A mixing paddle's front end runs on a pin that the cleaner pulls out forward through the hopper's front wall. Your part guides and locks that pin. We build 300 a year.

Take the pin's axis and the wall's front face as datums. The pin is 24.85 mm across and carries an O-ring that measures 26 mm before it enters. The paddle loads the pin with 1 kN, 52 mm behind the face. The pin's free end there should move no more than 0.3 mm from play.

A 6 mm thick arm on the pin lies against your outer end. An M6 × 16 thumb screw, 33 mm below the axis, holds it. The pin can be made to suit any outer end up to 75 mm from the wall.

Two ribs on the wall have their faces 44 mm above and below the axis and stand 20 mm out from the wall. The area is hosed daily, and the wall is 304.

Play at the far end of the pin decides the length. A 25 mm bore leaves 0.15 mm. The hub is 60 mm long and guides the pin over 58 mm, so the pin can tilt 2.6 mrad, which moves it about 0.2 mm at the paddle. A 30 mm guide would allow more than 0.3 mm.

The hub is milled from 304 and welded to the wall. Its outline is a teardrop: 23 mm radius round the pin, running down to a 10 mm radius round the locking screw, so both share one solid body without a crevice between them. A 20 mm thick base, 56 mm wide, spreads the weld and ends 0.5 mm above the lower rib. It is flush with the rib's front edge, so that a weld along the front and both ends closes the gap. An 8 mm base would leave a slot that can't be washed: 0.5 mm under the base and 1 mm under the screw's lug, behind a rib 20 mm deep, where no torch reaches the wall. The wall's designer is asked to leave out the rib's own upper weld along these 56 mm, as its bead would hold the base off the wall.

The bore opens to 27.5 mm through a 60° cone, which squeezes the 26 mm O-ring in without cutting it. The M6 thread is 14 mm deep; the screw uses 10 mm.

CAD program (OpenSCAD, mm):

```openscad
// Front hub.

$fn = 96;

RIB_T = 8;
RIB_PITCH = 96;

// the base is flush with the ribs' front edges, for the weld that closes the gap
HUB_BASE_R = 28;
HUB_BASE_T = 20;
HUB_R = 23;
HUB_HIGH = 60;
LUG_R = 10;
LUG_DROP = 33;
PIN_D = 25;
HUB_MOUTH = 27.5;
HUB_DROP = (RIB_PITCH - RIB_T) / 2 - 0.5;

// metric thread: tap drill, thread's depth, drill's depth
BLIND = [
    [6, 5, 14, 18],
    [8, 6.8, 16, 21],
    [12, 10.2, 24, 30],
    [24, 22, 30, 38],
];

eps = 0.01;

// Cuts down from z = 0.
module blind_tap(m) {
    row = BLIND[search(m, BLIND)[0]];
    drill = row[1];
    thread = row[2];
    depth = row[3];
    translate([0, 0, -thread]) cylinder(d = m, h = thread + eps);
    translate([0, 0, -depth]) cylinder(d = drill, h = depth + eps);
}

// Cuts down from z = 0; angle is the included angle of the cone.
module countersink(d, angle) {
    depth = d / 2 / tan(angle / 2);
    translate([0, 0, -depth])
        cylinder(r1 = 0, r2 = (depth + eps) * tan(angle / 2), h = depth + eps);
}

// A boss and a smaller lug below it, joined by their tangents.
module teardrop(r, lug, drop) {
    hull() {
        circle(r);
        translate([0, -drop]) circle(lug);
    }
}

module hub_base(fillet = 4) {
    linear_extrude(HUB_BASE_T)
        hull() {
            circle(HUB_BASE_R);
            for (side = [-1, 1])
                translate([side * (HUB_BASE_R - fillet), fillet - HUB_DROP])
                    circle(fillet);
        }
}

module hub() {
    difference() {
        union() {
            hub_base();
            linear_extrude(HUB_HIGH) teardrop(HUB_R, LUG_R, LUG_DROP);
        }
        translate([0, 0, -eps]) cylinder(d = PIN_D, h = HUB_HIGH + 2 * eps);
        translate([0, 0, HUB_HIGH]) countersink(HUB_MOUTH, 60);  // leads the O-ring in
        translate([0, -LUG_DROP, HUB_HIGH]) blind_tap(6);
    }
}

hub();
```
